The infeed blades of a cable stripper need a cover above, on the feed side and, where possible, on the discharge side. It comes off with tools for blade changes.

It lies on two steel bars, 25 mm wide and 470 mm apart between centres. Heights are from their tops; lengths run with the cable from the bars' middle bolts. On each bar M10 bolts stand at 0 and -103 mm, and an M12 pressure screw at -47.6 mm, whose wing nut bears on the cover. The bolts take 25 N m, over 20 mm washers.

The 70 mm blades turn at -47.6 mm, 120 mm down, and can rise 12 mm. A finger guard stands at -123 to -125 mm, its top edge 58 mm down. The discharge roller, 75.5 mm in diameter, turns at +47.6 mm, equally low, and stays uncovered. Beyond it an apron stands at +123 to +125 mm, its top edge 77 mm down. Dry shed, 500 a year.

One sheet of 1.5 mm DC01, laser cut and folded, covers the blades without a press tool.

The top is 495 mm wide, to the bars' outer edges. On the feed side a wall hangs down 57 mm and ends 1 mm above the finger guard. Over the bars the sheet runs on to +18 mm, so that the middle bolts' washers lie fully on it. Between the bars it runs on flat above the discharge roller, 440 mm wide, to +123 mm, and drops 76 mm there, to 1 mm above the apron. At that width it passes between the discharge roller's two pressure screws, once their grips are turned along the bars. The grips, 80 mm long, then reach back to 47.6 - 40 = +7.6 mm, over the sheet's ends on the bars. So the cover is raised 30 mm, drawn 15 mm toward the feed side, and only then lifted off.

The roller was to stay uncovered, but a lip that ends 38 mm down, between blades and roller, leaves about 50 mm to the roller. A hand fits through, and the blades turn less than 70 mm from such a lip's edge. A deeper lip forms a trap with the roller, whose top runs toward it. So the sheet covers the roller too.

Holes are 11 mm for the bolts and 13.5 mm for the screws. A bolt's 25 / (0.2 x 0.010) = 12.5 kN presses the sheet with 57 N/mm² under its washer, which DC01 bears. The cover is powder coated.

CAD program (build123d, mm):

```python
"""Top cover."""

from build123d import *

THIN_SHEET = 1.5
CLEARANCE = {4: 4.5, 5: 5.5, 6: 6.6, 8: 9, 10: 11, 12: 13.5}
ROLLER_PITCH = 95.25  # 3 3/4 inches
ROLLER_X = ROLLER_PITCH / 2
HOUSING_X = 123
HOUSING_Y = 235
HOUSING_T = 25
HOUSING_OUT = HOUSING_Y + HOUSING_T / 2
POST_X = 103
COVER_FRONT, COVER_DROP, HOOD_DROP, HOOD_Y = 18, 57, 76, 220  # the hood covers the discharge roller
Z = Vector(0, 0, 1)


def folded(points, t):
    """Section of folded sheet: one face runs through points, the metal lies to its left, the inside radius is t."""
    points = [Vector(p) for p in points]
    normals = [Z.cross(b - a).normalized() for a, b in zip(points, points[1:])]
    pairs = list(zip(normals[:1] + normals, normals + normals[-1:]))
    others = [p + (m + n) * (t / (1 + m.dot(n))) for p, (m, n) in zip(points, pairs)]
    with BuildSketch(mode=Mode.PRIVATE) as section:
        with BuildLine():
            Polyline(*points, *others[::-1], close=True)
        make_face()
        for p, q, (m, n) in list(zip(points, others, pairs))[1:-1]:
            outside, inside = (p, q) if m.cross(n).Z > 0 else (q, p)
            fillet(section.vertices().sort_by_distance(inside)[0], t)
            fillet(section.vertices().sort_by_distance(outside)[0], 2 * t)
    return section.sketch


def sheet_edges(piece, t):
    """The edges across the sheet's thickness: the corners of its blank."""
    return piece.edges().filter_by(GeomType.LINE).filter_by(lambda edge: abs(edge.length - t) < 0.001)


with BuildPart() as cover:
    with BuildSketch(Plane.XZ):
        add(folded([(-HOUSING_X, -COVER_DROP), (-HOUSING_X, 0), (COVER_FRONT, 0)], THIN_SHEET))
    extrude(amount=HOUSING_OUT, both=True)
    with BuildSketch(Plane.XZ):  # between the top bars the hood runs on over the discharge roller, then hangs down to the apron
        add(folded([(0, 0), (HOUSING_X, 0), (HOUSING_X, -HOOD_DROP)], THIN_SHEET))
    extrude(amount=HOOD_Y, both=True)
    fillet(sheet_edges(cover, THIN_SHEET), THIN_SHEET)
    with GridLocations(0, 2 * HOUSING_Y, 1, 2):
        with Locations((-POST_X, 0), (0, 0)):
            Hole(CLEARANCE[10] / 2)
        with Locations((-ROLLER_X, 0)):
            Hole(CLEARANCE[12] / 2)

result = cover.part
```
